A drone's arm folds down at a joint, and a hand-turned lock has to keep it level on the ground. In flight, lift shuts the joint by itself.

From the joint's face, outward along the arm:
- The fixed half is a hood of 48 mm, open below. It carries four turns of right-hand trapezoidal thread, 52 x 6 mm, with 2.1 mm crests and 15° flanks, between 32 and 56 mm. Its nose tapers from 48 to 45.6 mm between 75 and 79 mm. A shoulder stands at 22 mm.
- The moving half is a 40 mm tube inside the hood. Its pivot is at 0, 33 mm under the axis.
- The arm's weight gives 6 N m about the pivot, and three times that in a hard landing.
- Unlocked, the piece stays on the tube and must not slide about.
- Wet gloves, dust, sun. The moulder has no unscrewing cores. 3,600 a year.

A threaded sleeve bridges hood and tube. Its lip, 9.5 mm long with a 40.3 mm bore, carries the tube from 80 mm out: 18 N m / 0.085 m = 212 N in a hard landing, little for glass-filled nylon.

The sleeve is 66.5 mm long. An inner cone seats on the hood's nose and takes out the play, with the mouth 1 mm short of the shoulder. Run back 36 mm, already off the thread, it still overlaps the hood by about 20 mm, half of that with its close bore, and holds the arm. From about 46 mm only the wide mouth is left on the hood, and the arm sinks some 4°; it lets go at about 51 mm, when the bare thread is plain to see.

The outside is moulded, with a 65 mm flange and six ribs for wet gloves. Without an unscrewing core, bore and thread are cut on a lathe, so there is a relief groove for the thread tool to run into. The wall over it is about 1.8 mm between the ribs, the thinnest place.

A groove of 43.4 mm holds a 2 mm O-ring, squeezed 15 % on the tube. It brakes the sleeve wherever it is left.

The model, in CadQuery:

```python
"""Lock sleeve. Bridges the joint: it screws over all four turns on the inner knuckle's hood, its cone seats on the hood's nose, and its lip holds the outer tube up.
It still holds the arm level when it has gone back 36 mm, already off the thread, and frees it at about 51 mm. z runs from the mouth."""

import math
import cadquery as cq

DRAFT = 0.6
TUBE_D = 40
HOOD_R, HOOD_LENGTH, HOOD_NOSE, HOOD_TAPER = 24, 79, 4, 0.3
BLOCK_END = 22
LEAD, FLANK = 6, 15                  # of the trapezoidal threads
LOCK_D = 52
LOCK_START = 35
LOCK_GROOVE = 3
LOCK_PLAY = 0.3
SLEEVE_SHUT, SLEEVE_LENGTH = BLOCK_END + 1, 66.5      # the mouth from the butt faces, when locked
SLEEVE_LIP = HOOD_LENGTH + 1 - SLEEVE_SHUT
SLEEVE_MOUTH, MOUTH_BORE, SLEEVE_RELIEF = 6, 28.5, (36, 50)
RING_GROOVE_D = 43.4
RING_GROOVE = (60.5, 63)
SLEEVE_RIBS, SLEEVE_RIB_T, SLEEVE_RIB = 6, 3.4, [(24.5, 7), (31, 7), (30.4, 56), (24.5, 65.5)]   # the grip ribs: thickness at the rim, and side view
SLEEVE_OUTSIDE = [(32, 0), (32.5, 0.5), (32.3, 8), (28.7, 11.5), (28.2, 54), (25.3, 60), (25, SLEEVE_LENGTH - 1), (24, SLEEVE_LENGTH)]
SLEEVE_BORE, LIP_BORE = HOOD_R + LOCK_PLAY, TUBE_D / 2 + 0.15
SLEEVE_CONE = HOOD_LENGTH - HOOD_NOSE - LOCK_PLAY / HOOD_TAPER - SLEEVE_SHUT
SLEEVE_INSIDE = [(MOUTH_BORE + 0.9, 0), (MOUTH_BORE + 0.1, 0.8), (MOUTH_BORE, SLEEVE_MOUTH), (SLEEVE_BORE, SLEEVE_MOUTH + 3.5), (SLEEVE_BORE, SLEEVE_CONE),
                 (SLEEVE_BORE - HOOD_TAPER * (SLEEVE_LIP - SLEEVE_CONE), SLEEVE_LIP), (LIP_BORE, SLEEVE_LIP), (LIP_BORE, SLEEVE_LENGTH)]
RELIEF_R = LOCK_D / 2 + LOCK_PLAY + 0.1


def tan(degrees):
    return math.tan(math.radians(degrees))


def spun(points, span=360):
    """Revolves (radius, z) points."""
    return cq.Workplane("XZ").polyline(points).close().revolve(span, (0, 0, 0), (0, 1, 0))


def sector(points, span):
    """Revolves (radius, z) points through an angle that lies evenly about +x."""
    return spun(points, span).rotate((0, 0, 0), (0, 0, 1), -span / 2)


def thread_relief(crest, r, start, end):
    """A groove of radius r that an inside thread runs out into, over a chamfer"""
    return spun([(crest - 1, start - (r - crest + 1)), (r, start), (r, end), (crest - 1, end)])


def helix_turns(r_in, r_out, tip, first, turns):
    """Right-hand trapezoidal ridges, one solid a turn; tip is their width at r_out."""
    root = tip + 2 * (r_out - r_in) * tan(FLANK)
    turn = (
        cq.Workplane("XZ")
        .polyline([(r_in, -root / 2), (r_out, -tip / 2), (r_out, tip / 2), (r_in, root / 2)])
        .close()
        .sweep(cq.Workplane(obj=cq.Wire.makeHelix(LEAD, LEAD, r_in)), isFrenet=True)
    )
    return [turn.translate((0, 0, first + k * LEAD)) for k in range(turns)]


SLEEVE_THREAD_START = (LOCK_START - SLEEVE_SHUT) % LEAD

sleeve = spun([(0, 0), *SLEEVE_OUTSIDE, (0, SLEEVE_LENGTH)])

low, high = SLEEVE_RIB[0][1], SLEEVE_RIB[-1][1]
root, tip = SLEEVE_RIB_T / 2, SLEEVE_RIB_T / 2 - (high - low) * tan(DRAFT)
rib = sector(SLEEVE_RIB, 20).intersect(
    cq.Workplane("YZ").polyline([(-root, low), (root, low), (tip, high), (-tip, high)]).close().extrude(LOCK_D)
)
for k in range(SLEEVE_RIBS):
    sleeve = sleeve.union(rib.rotate((0, 0, 0), (0, 0, 1), 360 * (k + 0.5) / SLEEVE_RIBS))

sleeve = sleeve.cut(spun([(0, 0), *SLEEVE_INSIDE, (0, SLEEVE_LENGTH)]))
for turn in helix_turns(SLEEVE_BORE - 0.5, LOCK_D / 2 + LOCK_PLAY, LOCK_GROOVE, SLEEVE_THREAD_START, 7):   # chased, for want of an unscrewing core
    sleeve = sleeve.cut(turn)
sleeve = sleeve.cut(thread_relief(SLEEVE_BORE, RELIEF_R, *SLEEVE_RELIEF))
sleeve = sleeve.cut(
    cq.Workplane("XY", origin=(0, 0, RING_GROOVE[0])).circle(RING_GROOVE_D / 2).extrude(RING_GROOVE[1] - RING_GROOVE[0])
)

result = sleeve
```
